Water must stay out of the encoder at the back of a small servo motor. A plastic cover closes on the motor's aluminium bracket, and this part seals the joint between them.
- Datum: shaft axis, X toward the lead side.
- Joint faces: a 38 mm circle with four ears. The ears end at x ±19, where they are 23.7 mm high. Their corners are sharp on the lead side and rounded to 2.5 mm on the other.
- Cover's edge: a rim 1.15 mm wide along the round sides, and round each screw a boss of 2.5 mm radius, whose hole is 3.3 mm wide at the joint.
- Gap when closed: 0.65 mm, set by feet on the cover that stand inside the joint, out to radius 17.4 mm.
- Four M2.5 screws cross the joint at radius 19 mm, ±30° and ±150°. Their holes in the cover are open to the outside, so water can come down them.
- Oil mist, up to about 80 °C.
- IP65; 30,000 a year.

The gap is fixed at 0.65 mm, so thickness decides the squeeze: 0.8 mm would give 19 %, enough to seal a flat joint without bowing the cover between its screws. Across the mould's parting, though, rubber usually varies by ±0.15 mm, so such a gasket could come out at 0.65 mm, with no squeeze at all. Even the fine grade, ±0.1 mm, would leave only 7 % at 0.7 mm. The gasket is therefore 0.9 mm thick, and its drawing asks for ±0.1 mm, which keeps the squeeze between 19 and 35 %. At 35 % the rubber pushes back with some 2 N per mm of rim; over the 33 mm between screws that bows the cover, whose wall is 27 mm deep, by a few hundredths of a millimetre at most. Nitrile rubber stands the oil and the heat.

The outside follows the joint's own outline. The bore is 35 mm, which clears the cover's feet by 0.1 mm and leaves a band 1.5 mm wide along the round sides, of which the cover's rim presses the outer 1.15 mm.

Water can run down the screw holes, so the seal must pass inside each screw as well. The bore therefore steps inward round the screws on a 2.5 mm radius. With 2.8 mm holes this leaves a web of 1.1 mm on the encoder's side, of which the cover's boss presses 0.8 mm.

Webs that narrow would distort under a steel-rule die, so the gasket is compression moulded, with one side flat at the parting.

CAD program (build123d, mm):

```python
"""Cover gasket."""

from math import cos, radians, sin, sqrt, tan
from build123d import *

FRAME = 38
EAR_CREASE, EAR_SLOPE, EAR_R, EAR_BLEND = 14.1, 10, 2.5, 2
TIE_R, TIE_ANGLES = 19, (30, 150, 210, 330)
TIE_CLEAR = 2.8
COVER_GASKET_T = 0.9  # within 0.1 either way, so that the gap of 0.65 squeezes it by 19 to 35 %
GASKET_BORE = 35


def polar(r, angle):
    return r * cos(radians(angle)), r * sin(radians(angle))


def lean(angle, length):
    return length * tan(radians(angle))


TIES = [polar(TIE_R, a) for a in TIE_ANGLES]


def ear_height(x):
    return sqrt((FRAME / 2) ** 2 - EAR_CREASE**2) + lean(EAR_SLOPE, EAR_CREASE - x)


def ears(width, square=False):
    """The band across the body that ends in the four ears; square leaves the corners on the lead side (+X) sharp."""
    root, tip = EAR_CREASE - 2, width / 2
    half = [(root, -ear_height(root)), (tip, -ear_height(tip)), (tip, ear_height(tip)), (root, ear_height(root))]
    with BuildSketch() as band:
        Polygon(*half, *[(-x, -y) for x, y in half], align=None)
        fillet([v for v in band.vertices() if v.X < -root - 1 or (v.X > root + 1 and not square)], EAR_R)
    return band.sketch


def body_section(square=False):
    with BuildSketch() as section:
        Circle(FRAME / 2)
        Rectangle(2 * EAR_CREASE + 4, FRAME + 2, mode=Mode.INTERSECT)
        add(ears(FRAME, square))
        fillet([v for v in section.vertices() if abs(abs(v.X) - EAR_CREASE) < 0.01], EAR_BLEND)
    return section.sketch


with BuildPart() as gasket:
    with BuildSketch() as hole:
        Circle(GASKET_BORE / 2)
        with Locations(*TIES):
            Circle(EAR_R, mode=Mode.SUBTRACT)
        fillet([v for v in hole.vertices() if abs(v.Y) > 1], 0.6)
    with BuildSketch(mode=Mode.PRIVATE) as seal:
        add(body_section(square=True))
        add(hole.sketch_local, mode=Mode.SUBTRACT)
        with Locations(*TIES):
            Circle(TIE_CLEAR / 2, mode=Mode.SUBTRACT)
    extrude(seal.sketch, amount=COVER_GASKET_T)

result = gasket.part
```
